One root arm of a spraying octocopter splits here into two rotor arms that fold outward. 1,000 a year; outdoors, in farm chemicals. Datum: where the three axes meet; x outward, z up, s along an arm.

- Root tube: octagon, 50 mm across flats, ending at x = −28; tapped M4 at x = −83 and −40, top and sides.
- Arms: 40 mm tubes at ±41°, each lifting 216 N at s = 705.
- Hinges: upright M5 bolts at (6, ±45). Knuckles, 42.7 mm high with shims, cover each tube's outer half from s = 44.
- Collar thread, shared with the knuckle: core 49.6 mm, ridge 1.5 mm, pitch 5; 15° cone from s = 81.8.
- Folding ends at 83° (+y) and 100° (−y), against a heel of 12.5 mm radius; 50 N at the motor.
- Two 9.5 mm leads pass inside.
- Aerials: 10 mm holes at (14, 0), M3 at (14, ±21), above and below. Hose tee: M3 at (−14, ±26), below.

The collar can only lock an arm if fork and knuckle each carry half of its thread. So each arm lies in a half shell, 4.8 mm thick, from s = 44 to 89. Full thrust bends it with 216 × 0.661 = 143 N m. Over the bare half ring's 3,460 mm³ that is 41 MPa; with its twist I estimate 86, against a yield of about 160.

Die casting suits 1,000 a year and gives shells, lugs and stops in one piece. Two side cores leave top and bottom plates with a hollow between them for leads and knuckles. Columns between the plates meet the heels at the two fold angles.

The root socket is 67 mm long. It needs draft, which would let the tube rock, so four lands 11 mm wide guide the tube and epoxy fills the rest. The lands taper too, by a quarter of a degree: they leave 0.1 mm a side at the floor and 0.4 at the mouth. The tube can still lean by 0.4°, so a jig must hold it in line until the epoxy sets. Six screws back up the bond. Ribs stiffen its thin skin.

Holes are drilled after casting; the shells keep their cast thread.

The part in CadQuery (millimetres):

```python
"""Fork."""

import math
import cadquery as cq

UP, DOWN = (0, 0, 1), (0, 0, -1)
SIDES = (1, -1)
CLEAR = {3: 3.4, 4: 4.5, 5: 5.5, 6: 6.6}
RIDGE_PITCH, RIDGE_TOP = 5, 1.2  # the collar's thread: its pitch, and the width of its ridge at the top
LOCK_FORM = (1.5, 0.4)
RIDGE_START = 10
SPREAD = 41
PIN_S, PIN_T = 34, 30
FOLD = {1: 83, -1: 100}  # each hand to its own stop: on every side of the body one arm stows inside the other
ROOT_AF = 50
ROOT_T = 1.6
ROOT_R = 7
ROOT_PLAY = 0.2
FORK_BACK, FORK_STOP, FORK_SCREWS, FORK_TOP, FORK_GAP = -95, -28, (-83, -40), 25, 21
FORK_SKIN, FORK_LAND, FORK_DRAFT = 55, 11, 0.65  # four lands guide the root tube, and epoxy fills the play and the draft
FORK_BOSS, FORK_GATE = 31, -61
POST_X = 14
POST_PITCH = 42
AERIAL_HOLE = 10
TEE_AT = (-14, 26)
SHOULDER_S = 44
CRADLE_S = 89
BARREL_R = 7
HEEL_R = 12.5
LOCK_D = 49.6
LOCK_DEEP = 32
CONE_S = 81.8
CONE_ANGLE = 15
TAKE_UP = 3.2  # the tight collar has so much travel left toward the fork: 1.7 on the cone's diameter
COLLAR_S = 51
TUBE_D = 40


def slope(degrees):
    return math.tan(math.radians(degrees))


def stub(s, t):
    """(x, y) of a point that lies s along the arm's stub and t beside it."""
    a = math.radians(SPREAD)
    return s * math.cos(a) - t * math.sin(a), s * math.sin(a) + t * math.cos(a)


def prism(workplane, points, length, radius=0, draft=0):
    """A polygon with rounded corners, drawn out from the workplane and narrowing by the draft."""
    flat = cq.Sketch().polygon(points + points[:1])
    if radius:
        flat = flat.vertices().fillet(radius)
    return workplane.placeSketch(flat).extrude(length, taper=draft)


def level(z):
    return cq.Workplane("XY", origin=(0, 0, z))


def octagon(flats, x, length, radius=ROOT_R, draft=0):
    """The root tube's section, across x, drawn out along x."""
    corner = flats / 2 / math.cos(math.pi / 8)
    points = [(corner * math.cos(a), corner * math.sin(a)) for a in (math.pi / 8 + k * math.pi / 4 for k in range(8))]
    return prism(cq.Workplane("YZ", origin=(x, 0, 0)), points, length, radius, draft)


def rod(at, way, d, length):
    """A round boss or hole that starts at a point."""
    return cq.Workplane(cq.Plane(at, normal=way)).circle(d / 2).extrude(length)


def block(x, y, z):
    return cq.Workplane().box(x[1] - x[0], y[1] - y[0], z[1] - z[0], centered=False).translate((x[0], y[0], z[0]))


def ridge(d, start, high, part=1):
    """One turn of a right-hand trapezoid thread on a core of diameter d, rising from start; part: of the turn."""
    r = d / 2
    section = [(r + u, start + s * (RIDGE_TOP / 2 + (high - u) * slope(30))) for u, s in ((-0.3, -1), (high, -1), (high, 1), (-0.3, 1))]
    helix = cq.Wire.makeHelix(RIDGE_PITCH, part * RIDGE_PITCH, r, cq.Vector(0, 0, start))
    return cq.Workplane("XZ").polyline(section).close().sweep(helix, isFrenet=True).val()


LOCK = cq.Location(cq.Plane((COLLAR_S, 0, 0), xDir=DOWN, normal=(1, 0, 0)))  # the collar's mouth, as the knuckle sees it


def root_bore(mouth, floor):
    """A socket for the root tube: ROOT_PLAY wider at its floor, opening by a quarter of a degree."""
    grow = (floor - mouth) * slope(0.26)
    return octagon(ROOT_AF + ROOT_PLAY + 2 * grow, mouth, floor - mouth, ROOT_R + grow, 0.26)


def side_view(back, a, b):
    """The fork's section across y: straight from the back, with half an ellipse for its nose."""
    nose = stub(SHOULDER_S, 0)[0]
    return (
        cq.Sketch()
        .push([(nose, 0)])
        .ellipse(a, b)
        .push([((back + nose) / 2, 0)])
        .rect(nose - back, 2 * b)
        .clean()
    )


def fork_core(side=1):
    """The hollow between the fork's top and bottom plates, drawn out to one side."""
    grow = 0.55
    middle = side_view(1, 12.5, FORK_GAP)
    end = side_view(1 - grow, 12.5 + grow, FORK_GAP + grow)
    return cq.Workplane("XZ").placeSketch(middle, end.moved(cq.Location(cq.Vector(0, 0, -side * 60)))).loft(ruled=True)


def fork_bore():
    """The root tube's socket, with a land on each flat that a screw or the load bears on."""
    length = FORK_STOP - FORK_BACK
    grow = length * slope(FORK_DRAFT) + 0.1
    upright, level_land = (block((FORK_BACK, FORK_STOP), (-a, a), (-b, b)) for a, b in ((FORK_LAND / 2, ROOT_AF), (ROOT_AF, FORK_LAND / 2)))
    lanes = upright.union(level_land).cut(root_bore(FORK_BACK, FORK_STOP))
    return octagon(ROOT_AF + ROOT_PLAY + 2 * grow, FORK_BACK, length, ROOT_R + grow, FORK_DRAFT).cut(lanes)


def fork_throat():
    return octagon(ROOT_AF - 2 * ROOT_T, FORK_STOP - 1, 2.5 - FORK_STOP, ROOT_R - ROOT_T, 1.5)


def fork_lead_in():
    return octagon(ROOT_AF + 3, FORK_BACK, 1.5, ROOT_R + 1.5, 45)


def fork_holes():
    """(at, way, size, depth), and True for a thread."""
    screws = [((x, -FORK_BOSS * way[1], -FORK_BOSS * way[2]), way, CLEAR[4], 7) for x in FORK_SCREWS for way in (DOWN, (0, 1, 0), (0, -1, 0))]
    pins = [((PIN.x, s * PIN.y, FORK_TOP), DOWN, 5.1, 2 * FORK_TOP) for s in SIDES]
    posts = [((POST_X, y, s * FORK_TOP), (0, 0, -s), d, FORK_TOP - FORK_GAP + 0.5, bool(y)) for s in SIDES for y, d in ((0, AERIAL_HOLE), (POST_PITCH / 2, 3), (-POST_PITCH / 2, 3))]
    return screws + pins + posts + [((TEE_AT[0], s * TEE_AT[1], -FORK_TOP), UP, 3, FORK_TOP - FORK_GAP + 0.5, True) for s in SIDES]


def cone_at(s):
    """(s, radius) on the lock's cone."""
    return s, LOCK_D / 2 - (s - CONE_S) * slope(CONE_ANGLE)


LOCK_START = (LOCK_DEEP - RIDGE_START) % RIDGE_PITCH
PIN = cq.Vector(*stub(PIN_S, PIN_T))
STOP_AT = 225  # the heading of the heel's face, from the root's axis, when the inner arm is folded


def fold_stop(side):
    """A column between the lugs, which the heel meets: it bears 50 N at the motor."""
    heading = math.radians(STOP_AT - FOLD[-1] + FOLD[side])
    near, far = ((PIN.x + reach * math.cos(heading), PIN.y + reach * math.sin(heading)) for reach in (BARREL_R + 0.6, HEEL_R + 1))
    points = [(x, side * y) for x, y in (near, far, (-8.4, 22), (-8.4, 8), (0.9, 8), (0.9, 22))]
    return prism(level(-FORK_GAP - 1), points, 2 * FORK_GAP + 2)


plan = [(-30, 27), (PIN.x - 5, PIN.y + 8), stub(SHOULDER_S, PIN_T + 6), stub(SHOULDER_S, -32)]
r, round_off = LOCK_D / 2, (FORK_SKIN - ROOT_AF) / 2

hub = cq.Workplane("XZ").placeSketch(side_view(-30, 16.4, FORK_TOP)).extrude(60, both=True)
hub = hub.intersect(prism(level(-30), plan + [(x, -y) for x, y in reversed(plan)], 60))
for s in SIDES:  # between the lugs
    hub = hub.cut(cq.Workplane("XZ", origin=(-20, s * 60, 0)).rect(60, 2 * FORK_GAP + 1.1).extrude(s * 60, taper=0.53))
hub = hub.union(octagon(ROOT_AF + 1.8, -30, 31, ROOT_R + 0.9, 1.5))

fork = hub.union(octagon(FORK_SKIN, FORK_BACK, FORK_STOP + 2.5 - FORK_BACK, ROOT_R + round_off))
for x in (FORK_BACK, -84, -72, -61, -50, -41):  # grid of ribs
    fork = fork.union(octagon(FORK_SKIN + 3, x, 1.6, ROOT_R + round_off + 1.5))
for y, z in ((29, 0), (29, 9), (29, -9), (22.8, 18), (22.8, -18)):
    fork = fork.union(block((FORK_BACK, -30), (-y, y), (z - 0.8, z + 0.8)))
fork = fork.union(block((FORK_BACK, -30), (-6, 6), (0, 29))).union(rod((FORK_GATE, 0, FORK_BOSS), DOWN, 9, 3))
for at, way, *_ in fork_holes()[:6]:
    fork = fork.union(rod(at, way, 10, 4))

# it lies on the tube itself, and flares into the fork
cradle = (
    cq.Workplane("XZ")
    .polyline([
        (SHOULDER_S - 1, TUBE_D / 2),
        (SHOULDER_S - 1, r + 1.4),
        (SHOULDER_S + 0.5, r + 1.4),
        (COLLAR_S - TAKE_UP, r),
        cone_at(CONE_S),
        cone_at(CRADLE_S),
        (CRADLE_S, TUBE_D / 2),
    ])
    .close()
    .revolve(180, (0, 0, 0), (1, 0, 0))
    .rotate((0, 0, 0), (0, 0, 1), SPREAD)
)
fork = fork.union(cradle).union(cradle.mirror("XZ"))

turn = ridge(LOCK_D, LOCK_START - RIDGE_PITCH / 2, LOCK_FORM[0], 0.5)
for s in SIDES:
    fork = fork.union(fold_stop(s))
    seat = cq.Location((0, 0, 0), (0, 0, 1), s * SPREAD) * cq.Location((0, 0, 0), (1, 0, 0), 90 + 90 * s) * LOCK
    turns = [turn.moved(seat * cq.Location((0, 0, k * RIDGE_PITCH))) for k in range(6)]
    fork = fork.union(cq.Workplane().newObject(turns))

for hollow in (fork_bore(), fork_lead_in(), fork_throat(), fork_core(1), fork_core(-1)):
    fork = fork.cut(hollow)

pockets = cq.Workplane()
for pocket in ([(-24, 13), (-11, 13), (-11, 19.5), (-24, 19.5)], [(-9, 13), (3, 13), (3, 19.5), (-9, 19.5)], [(-7, 22), (3, 22), (3, 29), (-7, 29)], [(-7, 31.5), (2, 31.5), (-3, 43), (-7, 40)],
               [(5, 29), (27, 29), (17, 43), (11, 35.5), (5, 35.5)]):
    for s in SIDES:
        for t in SIDES:
            pockets.add(prism(level(t * (FORK_TOP + 1)), [(x, s * y) for x, y in pocket], -2.4 * t, 1, 3))
fork = fork.cut(pockets)

holes = cq.Workplane()
for hole in fork_holes():
    holes.add(rod(*hole[:4]))
fork = fork.cut(holes)

result = fork
```
